A 50 kg battery pack lies in a metal tube and must touch neither the tube nor its caps. One of these parts goes round each end of the pack.

Measure from the tube's axis and from the cap's inner face. The bore is 230 mm and closes by 0.4 mm a side when the sea presses on it. The pack's end face is 3 mm from the cap. For its last 9 mm the pack is 206 mm across, then it steps out to 224 mm. A leak probe, 20 mm wide, sits at the very bottom beside the reduced end. It is glued to the pack, and its bare electrodes hang 1.5 mm over the bore.

Water that collects in the tube must reach the probe. Gas from the pack must reach a relief valve in the cap. The assembly lies level in service and is tilted when handled. Twelve a year.

The space left round the pack's end is a ring, 206 mm inside, 230 mm outside and 12 mm long. The cushion fills it. It then holds the pack in every direction: radially on the reduced end, and lengthwise between the step and the cap.

Rubber gives way when the bore closes by 0.4 mm a side, where a hard ring would press on the pack. Half the pack is 245 N on each ring. Spread over 9 mm of length and about 166 mm of width, that is 0.16 MPa. The tightest gap is not the 3 mm between pack and tube but the 1.5 mm under the probe, whose electrodes would short on the metal. Rubber of 60 Shore A, with a modulus of about 3.6 MPa, sinks 0.16 / 3.6 x 12 = 0.5 mm under an even load, and about 0.75 mm as the load heaps up toward the bottom. With the bore's 0.4 mm taken off too, the probe still hangs 0.3 mm clear. Rubber of 40 Shore A would sink about twice as far and let it touch, so the order must name 60 Shore A.

A full ring would dam the water and the gas. A 40 mm gap is cut out at the bottom, which clears the 20 mm probe by 10 mm on each side and leaves a passage to the cap. The ring is flat, so it is cut by water jet from 12 mm sheet without a mould; a laser would char rubber this thick.

The model, in CadQuery:

```python
"""Pack cushion. Holds the pack clear of tube and cap; its gap lies at the bottom, and lets water through to the probe and gas to the relief valve."""

import cadquery as cq

LARGE_BORE = 230
PACK_END_D = 206
CUSHION_T = 12

cushion = (
    cq.Workplane("XY")
    .circle(LARGE_BORE / 2)
    .circle(PACK_END_D / 2)
    .extrude(CUSHION_T)
    .cut(
        cq.Workplane("XY")
        .box(40, LARGE_BORE, CUSHION_T, centered=(True, False, False))
        .translate((0, -LARGE_BORE, 0))
    )
)

result = cushion
```
